Owners will pull a pool robot up by its supply cord, so the cord is held at both ends by clamps that keep the pull off the plugs. The part wanted is one jaw of such a clamp. The cord is round, rubber-covered and 9 mm thick, and may be pulled with 150 N along its length.

On the floating battery two of these jaws face each other. On the robot one of them faces a fixed block with the same bed. In both places two 3.5 mm screws, 26 mm apart with the cord midway between them, draw the jaws face to face, and the room along the cord is 12 mm. It is outdoors and in pool water. Three go into each product, so 60,000 a year.

Since two of these must also work against each other, the jaw is symmetrical and its bed is half a round hole. The bed is 8 mm across for a 9 mm cord, so when the faces meet, the cord is squeezed by a fixed amount, however hard the screws are driven.

The full grip is 8 mm long. To hold 150 N at a friction of 0.5, the rubber must press with 150 / (0.5 x π x 8 x 8) = 1.5 MPa. A pull test has to confirm that.

At both ends the bed widens to 10 mm, so that no edge cuts the cord when it is pulled askew.

I mould it in PP with 30% glass, which stays stiff between the screws and does not rust. The plate is 35 x 11 x 3.5 mm, and a 3 mm thick arch carries the bed over the cord.

The part in build123d (millimetres):

```python
"""Cord clamp. One jaw of an anchorage: the cord lies along y, and is squeezed from 9 to 8."""

import math
from build123d import *

CLEAR = 3.9
CLAMP_BORE = 8
CLAMP_W = 11
CLAMP_T = 3.5
CLAMP_SCREWS = 13


def tan(degrees):
    return math.tan(math.radians(degrees))


def centred(half, y0, y1, r=0, back=None):
    back = r if back is None else back
    return [(-half, y0, r), (half, y0, r), (half, y1, back), (-half, y1, back)]


def bends(corners):
    """Each corner's point, the directions into and out of it, and its radius."""
    points = [Vector(*c[:2]) for c in corners]
    for k, (p, c) in enumerate(zip(points, corners)):
        yield p, (p - points[k - 1]).normalized(), (points[(k + 1) % len(points)] - p).normalized(), c[2] if len(c) > 2 else 0


def inset(corners, by):
    way = math.copysign(1, sum(a[0] * b[1] - a[1] * b[0] for a, b in zip(corners, corners[1:] + corners[:1])))
    moved = []
    for p, a, b, r in bends(corners):
        q = p + Vector(-a.Y - b.Y, a.X + b.X) * (way * by / (1 + a.dot(b)))
        moved.append((q.X, q.Y, r and max(r - by * math.copysign(1, way * a.cross(b).Z), 0.3)))
    return moved


def runs(corners, z=0):
    """The outline's lines (start, end) and arcs (start, middle, end) at height z."""
    turns, lift = [], Vector(0, 0, z)
    for p, a, b, r in bends(corners):
        half = math.acos(max(-1, min(1, a.dot(b)))) / 2
        reach = r * math.tan(half)
        points = [p - a * reach, p + (b - a).normalized() * (r / math.cos(half) - r), p + b * reach] if r else [p]
        turns.append([q + lift for q in points])
    found = []
    for here, there in zip(turns, turns[1:] + turns[:1]):
        found += [here] * (len(here) == 3) + [[here[-1], there[0]]] * ((here[-1] - there[0]).length > 1e-6)
    return found


def edge(run):
    return Edge.make_line(*run) if len(run) == 2 else Edge.make_three_point_arc(*run)


def face(corners, z=0):
    return Face(Wire([edge(run) for run in runs(corners, z)]))


def wall_between(a, b):
    """The face between two lines or two arcs: a plane, cylinder or cone where it can be."""
    if len(a) == 2 and (a[1] - a[0]).normalized().cross((b[1] - b[0]).normalized()).length < 1e-9:
        return Face(Wire.make_polygon([a[0], a[1], b[1], b[0]]))
    if len(a) == 3:
        low, high = edge(a), edge(b)
        shift, coaxial = high.arc_center - low.arc_center, all(((p - low.arc_center) / low.radius - (q - high.arc_center) / high.radius).length < 1e-7 for p, q in zip(a, b))
        if coaxial and math.hypot(shift.X, shift.Y) < 1e-6:
            return Face.revolve(Edge.make_line(a[0], b[0]), math.degrees(low.length / low.radius), Axis(low.arc_center, (a[1] - a[0]).cross(a[2] - a[1])))
    return Face.make_surface_from_curves(edge(a), edge(b))


class Lofted(BasePartObject):
    """Straight walls through sections (outline, height)."""

    def __init__(self, *sections, on=Plane.XY, mode=Mode.ADD):
        rings = [runs(*section) for section in sections]
        walls = [wall_between(a, b) for low, high in zip(rings, rings[1:]) for a, b in zip(low, high, strict=True)]
        solid = Solid(Shell([face(*sections[0]), *walls, face(*sections[-1])]))
        super().__init__(solid.transform_shape(on.reverse_transform), mode=mode)


class Drafted(Lofted):
    """An outline at z0, extruded to z1 with draft; it narrows toward z1."""

    def __init__(self, corners, z0, z1, draft=1, on=Plane.XY, mode=Mode.ADD):
        super().__init__((corners, z0), (inset(corners, abs(z1 - z0) * tan(draft)), z1), on=on, mode=mode)


class Turned(BasePartObject):
    """A profile (radius, height) revolved about z, at one or several places."""

    def __init__(self, profile, at=(0, 0), on=Plane.XY, mode=Mode.ADD):
        solid = Solid.revolve(face(profile).rotate(Axis.X, 90), 360, Axis.Z)
        places = at if isinstance(at, list) else [at]
        super().__init__(Compound([solid.moved(on.location * Pos(*place)) for place in places]), mode=mode)


class Peg(Turned):
    """A boss, pin or hole of diameter d at z0, which narrows toward z1 by its draft."""

    def __init__(self, d, z0, z1, at=(0, 0), draft=0, on=Plane.XY, mode=Mode.ADD):
        super().__init__([(0, z0), (d / 2, z0), (d / 2 - abs(z1 - z0) * tan(draft), z1), (0, z1)], at, on, mode)


CUT = Mode.SUBTRACT
ASIDE = Mode.PRIVATE

half = CLAMP_W / 2
with BuildPart() as clamp:
    Drafted(centred(CLAMP_SCREWS + 4.5, -half, half, 3), 0, CLAMP_T)
    add(Peg(CLAMP_BORE + 6, -half, half, on=Plane.XZ, mode=ASIDE) & Drafted(centred(10, -half, half), 0, 10, mode=ASIDE))
    Turned([(0, -half), (CLAMP_BORE / 2 + 1, -half), (CLAMP_BORE / 2, 1.5 - half), (CLAMP_BORE / 2, half - 1.5), (CLAMP_BORE / 2 + 1, half), (0, half)], on=Plane.XZ, mode=CUT)
    Peg(CLEAR, 0, CLAMP_T, [(s * CLAMP_SCREWS, 0) for s in (-1, 1)], -1, mode=CUT)

result = clamp.part
```
